In a large robot arm, the lower arm's hub and a crank beside it turn on the same axis and steady each other through one crossed roller bearing, 200 × 260 × 25 mm. This part carries the bearing's inner ring on the lower arm, a big iron casting. The arm offers a flat face with a 150 mm pilot bore; the crank's hub face stands 8 mm from it, and the bearing lies just inside that hub. Expect about 40 kN across the axis, and swings of 112° between the two. One arm needs one, so 300 a year.

A bearing seat of 200 mm needs a ground finish, which is far easier on a small ring than on a projecting boss of a large casting. So the seat is a separate sleeve, turned from C45 bar and ground; the bearing can also be pressed on at a bench.

A spigot of 149.96 mm, 6 mm long, enters the arm's bore. A collar of 220 mm fills the 8 mm gap to the crank's hub and is the shoulder for the inner ring. The seat behind it is 25 mm wide, like the bearing, and is ground to m5, 0.017 to 0.037 mm oversize, for a firm press fit. The program draws it 0.04 mm over, which is the mean grip, as the ring's own bore may be up to 0.03 mm under 200.

Twelve M10 screws pass lengthwise through the ring, on a 174 mm circle. At about 45 kN each and a friction of 0.12 they hold 65 kN, more than the 40 kN load, so the spigot needn't carry it. The 130 mm bore leaves a ring 35 mm thick, enough for the screw heads.

CAD program (build123d, mm):

```python
"""Hub sleeve."""

import math
from collections import namedtuple
from build123d import *

SLIP = 0.04
PITCH = {3: 0.5, 4: 0.7, 5: 0.8, 6: 1, 8: 1.25, 10: 1.5, 12: 1.75, 16: 2, 18: 1.5, 20: 2.5, 24: 2}
CLEAR = {3: 3.4, 4: 4.5, 5: 5.5, 6: 6.6, 8: 9, 10: 11, 12: 13.5, 16: 17.5, 20: 22}
SEAT_GRIP, SEAT_PLAY = {"small": 0.01, "large": 0.015}, 0.02  # a pressed ring's grip (k5, M6), to 50 mm and above; a sliding ring's play (g6, H7)


class Ring(namedtuple("Ring", "bore d w")):
    journal = property(lambda self: self.bore + SEAT_GRIP["large" if self.bore > 50 else "small"])
    seat = property(lambda self: self.d - SEAT_GRIP["large" if self.d > 50 else "small"])
    slip_journal = property(lambda self: self.bore - SEAT_PLAY)
    slip_seat = property(lambda self: self.d + SEAT_PLAY)


HUB_BEARING = Ring(200, 260, 25)
SPIGOT_H = 6
SLEEVE_PILOT, SLEEVE_COLLAR, SLEEVE_COLLAR_T, SLEEVE_BORE, SLEEVE_BOLT_R = 150, 220, 8, 130, 87  # a ground sleeve carries the hub bearing
SLEEVE_GRIP = 0.04  # the mean grip of an m5 seat (+0.017 to +0.037) in a ring whose bore is 0 to 0.03 under 200


def at(x, y, z, way):
    """A work plane whose z points along way, such as "-Y"."""
    return Plane((x, y, z), (0, 1, 0) if way[1] == "X" else (1, 0, 0), tuple(int(way[0] + "1") * (k == way[1]) for k in "XYZ"))


def polar(r, angle):
    return r * math.cos(math.radians(angle)), r * math.sin(math.radians(angle))


def circle_of(r, count, start=None):
    return [polar(r, (180 / count if start is None else start) + 360 * k / count) for k in range(count)]


def outline(corners):
    """The face inside corners (x, y) or (x, y, radius)."""
    points, bends, edges = [Vector(*c[:2]) for c in corners], [], []
    for k, p in enumerate(points):
        a, b = (points[k - 1] - p).normalized(), (points[(k + 1) % len(points)] - p).normalized()
        r, half = (*corners[k], 0)[2], math.radians(a.get_angle(b)) / 2
        bends.append((p + a * (r / math.tan(half)), p + (a + b).normalized() * (r / math.sin(half) - r), p + b * (r / math.tan(half))) if r else (p,))
    for bend, after in zip(bends, bends[1:] + bends[:1]):
        if len(bend) == 3:
            edges.append(Edge.make_three_point_arc(*bend))
        if (after[0] - bend[-1]).length > 1e-6:
            edges.append(Edge.make_line(bend[-1], after[0]))
    face = Face(Wire(edges))
    return face if face.normal_at().Z > 0 else Face(Wire([e.reversed() for e in edges[::-1]]))


def spun(plane, corners):
    """The half section (r, z) revolved about the plane's z."""
    return plane * Solid.revolve(Plane.XZ * outline(corners), 360, Axis.Z)


class Holes(namedtuple("Holes", "plane points d depth kind sink deep", defaults=("drill", None, None))):
    """Holes that are drilled through or to a point ("blind"), reamed blind ("ream"), tapped blind ("tap") or tapped through ("nut"); sink is a counterbore's size and depth; deep, how far the drill goes in all."""
    @property
    def drill(self):
        return self.d - {"drill": 0, "blind": 0, "ream": 0.3}.get(self.kind, PITCH.get(self.d))

    @property
    def drilled(self):
        return self.deep or self.depth + (3 * PITCH[self.d] if self.kind == "tap" else 2 * (self.kind == "ream"))

    def solids(self):
        r, core = self.d / 2, (self.d if self.kind == "nut" else self.drill) / 2
        point = core * math.tan(math.radians(31)) * (self.kind in ("tap", "ream", "blind"))
        wall = [(0, -self.drilled - point), (core, -self.drilled)]
        wall += [(core, -self.depth), (r, -self.depth)] * (core < r)
        wall += [(r, -self.sink[1]), (self.sink[0] / 2, -self.sink[1]), (self.sink[0] / 2, 0)] if self.sink else [(r, 0)]
        hole = spun(Plane.XY, [*wall, (0, 0)])
        return [self.plane * Pos(*p) * hole for p in self.points]


def apart(a, b):
    """Whether two bounding boxes leave a gap."""
    return max(*(a.min - b.max), *(b.min - a.max)) > 1


def machine(cuts):
    """Takes the features off the part that is being built, one after the other; those that lie apart go in one pass."""
    done = []
    for solid in (solid for cut in cuts for solid in cut.solids()):
        box = solid.bounding_box()
        done.append((max((k + 1 for k, other, _ in done if not apart(box, other)), default=0), box, solid))
    for turn in sorted({k for k, _, _ in done}):
        add([solid for k, _, solid in done if k == turn], mode=Mode.SUBTRACT, clean=False)


SLEEVE_BOLTS = circle_of(SLEEVE_BOLT_R, 12)


class Turned(namedtuple("Turned", "start outside inside cuts edge", defaults=((), (), 0.5))):
    """Steps (diameter, up to z) from start, outside and inside; edge is the chamfer on every outer corner."""
    @property
    def end(self):
        return self.outside[-1][1]

    def corners(self):
        walls = [[(d / 2, z) for (d, z1), z0 in zip(steps, [self.start, *(z for _, z in steps)]) for z in (z0, z1)] for steps in (self.outside, self.inside or [(0, self.end)])]
        points, out = [Vector(*p) for p in walls[0] + walls[1][::-1]], []
        for k, p in enumerate(points):
            a, b = points[k - 1] - p, points[(k + 1) % len(points)] - p
            c = min(self.edge, a.length / 2, b.length / 2) * (p.X > 0 and a.cross(b).Z < 0)
            out += [p + a.normalized() * c, p + b.normalized() * c] if c else [p]
        return [(p.X, p.Y) for p in out]


def top(z):
    return at(0, 0, z, "+Z")


HUB_SLEEVE = Turned(-SPIGOT_H, [(SLEEVE_PILOT - SLIP, 0), (SLEEVE_COLLAR, SLEEVE_COLLAR_T), (HUB_BEARING.bore + SLEEVE_GRIP, SLEEVE_COLLAR_T + HUB_BEARING.w)], [(SLEEVE_BORE, SLEEVE_COLLAR_T + HUB_BEARING.w)],
                    [Holes(top(SLEEVE_COLLAR_T + HUB_BEARING.w), SLEEVE_BOLTS, CLEAR[10], SLEEVE_COLLAR_T + HUB_BEARING.w)], 1)
shape = HUB_SLEEVE

with BuildPart() as p:
    with BuildSketch(Plane.XZ):
        Polygon(*shape.corners(), align=None)
    revolve(axis=Axis.Z)
    machine(shape.cuts)

result = p.part
```
